This shaft carries a servo motor's rotor and is also its output. All positions are from the mounting face, z rearward.

Customer's end: Ø19 h6, from z = -35; key 6 x 6 x 22 with a P9 keyway, 21.5 over the key; M6 thread 15 deep in the end.

Then, in order:
- seal lip on Ø20, at about z = 1
- bearing 20 x 42 x 12, z = 5 to 17, which must hold the shaft both ways; the space ahead of it is Ø29.6
- rotor sheets with a 22 mm bore, z = 28 to 66, and a 1.5 mm ring at each end of them, all pushed on from the rear
- bearing 15 x 35 x 11, z = 74.5 to 85.5
- sensor hub with a Ø8 bore, z = 87.5 to 92

It takes 335 N radially at the tip, 167.5 N axially and 7.17 N m, at up to 4500 rpm. Make 20,000 a year.

Diameters step down toward the rear from a single collar, so everything behind the collar slides on in turn. I turn it from C45 bar and grind the journals between centres, which puts both bearings and the output on one axis. The front centre is the mouth of the M6 thread.

The Ø24.6 collar serves two parts: its front face backs the bearing at z = 17, and its rear face stops the rotor's first ring at 26.5. A circlip groove ahead of the bearing holds it the other way. The groove is the most stressed section: 335 N x 40 mm on Ø19 gives 20 MPa before notch effects, low for this steel.

The rotor's seat is knurled straight, so the sheets grip without a key. A Ø19 neck behind it forms the rear bearing's shoulder.

The keyway is 3.5 deep and 5.97 wide, for a pressed key. It starts 3 mm from the end.

The part in build123d (millimetres):

```python
"""Shaft. The seat of the rotor core is knurled straight; it is drawn plain, without the knurl."""

import math
from build123d import *

FRONT_BEARING, FRONT_BEARING_AT = (20, 42, 12), 5  # 6004, located both ways
REAR_BEARING, REAR_BEARING_AT = (15, 35, 11), 74.5  # 6202, floating
SHAFT_CLIP = (19, 1.2)
SHEET, SHEETS, STACK_AT = 0.5, 76, 28
STACK = SHEET * SHEETS
END_RING = (42, 1.5)
SHAFT_D = 18.995
SHAFT_OUT = 35
KEY, KEY_FROM_END, KEYWAY_DEPTH, END_THREAD = (22, 6, 6), 3, 3.5, 15  # DIN 6885 A, M6 in the end
KEYWAY_W, END_CENTRE = 5.97, (8, 60)  # keyway 6 P9; mouth and angle of the centre at the end's thread
JOURNAL_FROM, JOURNAL_FIT, COLLAR_D, KNURL_D, NECK_D = -4, 0.01, 24.6, 22.06, 19
STUB_D, STUB_PLAY, SHAFT_END = 8, 0.03, 92
tan = lambda degrees: math.tan(math.radians(degrees))
UP = (Align.CENTER, Align.CENTER, Align.MIN)
CUT = Mode.SUBTRACT


def section(points, plane=Plane.XZ):
    """A closed outline; on Plane.XZ its points are radius and z."""
    with BuildSketch(plane) as outline:
        Polygon(*points, align=None)
    return outline.sketch


def make_ring(bore, outside, width, edge=0):
    with BuildPart() as ring:
        Cylinder(outside / 2, width, align=UP)
        if edge:
            chamfer(ring.edges().filter_by(GeomType.CIRCLE), edge)
        if bore:
            Cylinder(bore / 2, width, align=UP, mode=CUT)
    return ring.part


COLLAR_FROM, COLLAR_TO = FRONT_BEARING_AT + FRONT_BEARING[2], STACK_AT - END_RING[1]
KNURL_TO, STUB_FROM = STACK_AT + STACK + END_RING[1] + 1.5, REAR_BEARING_AT + REAR_BEARING[2] + 1
KEY_AT = KEY_FROM_END + KEY[0] / 2 - SHAFT_OUT


def shaft_front(stock=0):
    r, j = SHAFT_D / 2 + stock, (FRONT_BEARING[0] + JOURNAL_FIT) / 2 + stock
    return [(r - 1, -SHAFT_OUT), (r, 1 - SHAFT_OUT), (r, JOURNAL_FROM), (j, JOURNAL_FROM + 1.2), (j, COLLAR_FROM), (COLLAR_D / 2 - 0.3, COLLAR_FROM), (COLLAR_D / 2, COLLAR_FROM + 0.3)]


def shaft_rear(stock=0):
    j, stub = (REAR_BEARING[0] + JOURNAL_FIT) / 2 + stock, (STUB_D - STUB_PLAY) / 2 + stock
    return [(stub - 0.5, SHAFT_END), (stub, SHAFT_END - 0.5), (stub, STUB_FROM), (j - 0.5, STUB_FROM), (j, STUB_FROM - 0.8), (j, REAR_BEARING_AT), (NECK_D / 2, REAR_BEARING_AT),
            (NECK_D / 2, KNURL_TO), (KNURL_D / 2 - 0.5, KNURL_TO), (KNURL_D / 2, KNURL_TO - 1.2), (KNURL_D / 2, COLLAR_TO), (COLLAR_D / 2, COLLAR_TO)]


groove = make_ring(SHAFT_CLIP[0], COLLAR_D, SHAFT_CLIP[1] + 0.1)
with BuildPart() as shaft:
    revolve(section([(0, -SHAFT_OUT), *shaft_front(), *shaft_rear()[::-1], (1.5, SHAFT_END), (0, SHAFT_END - 2.6)]), Axis.Z)
    with Locations((0, 0, FRONT_BEARING_AT - SHAFT_CLIP[1] - 0.1)):
        add(groove, mode=CUT)
    with Locations((0, 0, -SHAFT_OUT)):
        Cylinder(6 / 2, END_THREAD, align=UP, mode=CUT)
        Cylinder(5 / 2, END_THREAD + 3, align=UP, mode=CUT)
        Cone(END_CENTRE[0] / 2, 0, END_CENTRE[0] / 2 / tan(END_CENTRE[1] / 2), align=UP, mode=CUT)
    with BuildSketch(Plane.YZ.offset(SHAFT_D / 2 - KEYWAY_DEPTH)):
        with Locations((0, KEY_AT)):
            SlotOverall(KEY[0], KEYWAY_W, rotation=90)
    extrude(amount=KEY[2], mode=CUT)

result = shaft.part
```
